A ball nut slides along an aluminium tube and must not turn. This guide passes its torque, up to 13 N m either way, to the tube. Other parts centre the nut; a turn of about 1° is allowed.

Positions are (y, z) from the screw's axis.

- Nut: 34 mm round with flats at z ±14. The guide has 15 mm of length, between a 37 mm shim in front and a ring behind.
- Tube inside: y ±26, z -22 to 20.5. Screw ports of 4.6 mm radius at (±23, ±18.2) fill the corners. A rail 6 mm wide on each side leaves 40.3 mm between opposite rails.
- Two magnets, 4 x 12 mm, travel with the guide. They must work sensors in the tube at (±4.5, 24) and the customer's switches at (±14, 25).

Greased, -25 to 70 °C, 10 mm/s, 15,000 cycles of 300 mm each way. 30,000 a year.

Over its life the guide slides 15,000 x 0.6 m = 9 km on aluminium. Acetal does that with little wear, doesn't disturb the magnets and can be moulded to the tube's odd shape.

The outside follows the tube with 0.35 mm of play. From 20 to 70 °C the guide grows about 0.2 mm more than the tube across its 52 mm, so it can't jam, and the play lets it turn only about 1°. Lobes reach between the side rails and the screw ports and take the torque far from the axis.

On the nut's flats the torque acts near their edges. So ribs stand behind the flats at y ±9.5 and carry 13,000 / 19 = 680 N each. The rest is cored out to keep the walls even.

The upper ribs are thicker and hold the magnets at (±9.5, 17.1), about midway between sensor and outside switch, so one magnet serves both. They go in from the front, where the shim overlaps them by 0.9 mm and shuts them in.

CAD program (build123d, mm):

```python
"""Nut guide.

The brief's y and z are x and y here. z runs along the screw's axis, from the guide's front face at z = 0 to the rear.
"""

from build123d import *

TUBE_W = 57
TUBE_H = 49
TUBE_WALL = 2.5
CEILING_Z = 20.5
PORT_Y = 23
PORT_Z = 18.2
PORT_R = 4.6
PORTS = [(y, z) for y in (-PORT_Y, PORT_Y) for z in (-PORT_Z, PORT_Z)]
RAIL_D, RAIL_W = 40.3, 6  # four rails, on which the guide ring runs
BALL_NUT_D = 34
BALL_NUT_AF = 28
GUIDE_L = 15
GUIDE_PLAY = 0.35
GUIDE_RIB_Y = 9.5
MAGNET_D = 4
MAGNET_L = 12
MAGNET_Z = 17.1
MAGNETS = [(-GUIDE_RIB_Y, MAGNET_Z), (GUIDE_RIB_Y, MAGNET_Z)]  # each serves an end sensor and an outside slot
LOW = (Align.CENTER, Align.CENTER, Align.MIN)


def tube_inside(play=0):
    with BuildSketch() as inside:
        with Locations((0, CEILING_Z - play)):
            Rectangle(TUBE_W - 2 * (TUBE_WALL + play), CEILING_Z + TUBE_H / 2 - TUBE_WALL - 2 * play, align=(Align.CENTER, Align.MAX))
        with GridLocations(2 * PORT_Y + 6, 2 * PORT_Z + 6, 2, 2):  # the corners hold the screw ports
            RectangleRounded(2 * (PORT_R + play) + 6, 2 * (PORT_R + play) + 6, PORT_R + play, mode=Mode.SUBTRACT)
        fillet([v for v in inside.vertices() if abs(v.X) > PORT_Y + 0.1 or abs(v.Y) > PORT_Z + 0.1], 1)
        with BuildSketch(mode=Mode.SUBTRACT):  # rails
            with PolarLocations(0, 2, angular_range=180):
                Rectangle(TUBE_W, RAIL_W + 2 * play)
            Circle(RAIL_D / 2 - play, mode=Mode.SUBTRACT)
    return inside.sketch


def ball_nut_flats(play=0):
    with BuildSketch() as section:
        Circle(BALL_NUT_D / 2 + play)
        Rectangle(2 * BALL_NUT_D, BALL_NUT_AF + 2 * play, mode=Mode.INTERSECT)
    return section.sketch


with BuildPart() as guide:
    for z, draft in ((0, 0), (GUIDE_L - 0.2, 0.18)):
        with BuildSketch(Plane.XY.offset(z)):
            add(tube_inside(GUIDE_PLAY + draft))
    loft()
    with BuildSketch(Plane.XY.offset(GUIDE_L - 0.2)):
        add(ball_nut_flats(0.05))
    extrude(amount=-GUIDE_L, taper=-0.55, mode=Mode.SUBTRACT)
    with BuildPart(mode=Mode.SUBTRACT):  # cored to even walls
        with BuildSketch():
            with Locations((0, CEILING_Z - 2.2)):
                Rectangle(TUBE_W - 2 * TUBE_WALL - 5.4, TUBE_H / 2 - TUBE_WALL + CEILING_Z - 4.6, align=(Align.CENTER, Align.MAX))
        extrude(amount=GUIDE_L - 3, taper=0.6)
        with Locations(*PORTS):
            Cone(PORT_R + 2.6, PORT_R + 2.8, GUIDE_L, align=LOW, mode=Mode.SUBTRACT)
        with BuildSketch():
            add(ball_nut_flats(2.1))
            with PolarLocations(RAIL_D / 2 - 2.3, 4):
                Rectangle(10, RAIL_W + 5, align=(Align.MIN, Align.CENTER))
        extrude(amount=GUIDE_L, taper=-0.6, mode=Mode.SUBTRACT)
        with BuildSketch():  # ribs behind the flats, which take the nut's torque; the upper ones hold the magnets
            with GridLocations(2 * GUIDE_RIB_Y, 1, 2, 1):
                Rectangle(MAGNET_D + 3.5, TUBE_H, align=(Align.CENTER, Align.MIN))
                Rectangle(1.6, TUBE_H)
        extrude(amount=GUIDE_L, taper=-0.6, mode=Mode.SUBTRACT)
    with Locations(*MAGNETS):
        Cone(MAGNET_D / 2 + 0.09, MAGNET_D / 2 - 0.04, MAGNET_L, align=LOW, mode=Mode.SUBTRACT)  # the shim shuts the magnets in
        Cone(MAGNET_D / 2 - 0.4, MAGNET_D / 2 - 0.7, GUIDE_L, align=LOW, mode=Mode.SUBTRACT)

result = guide.part
```
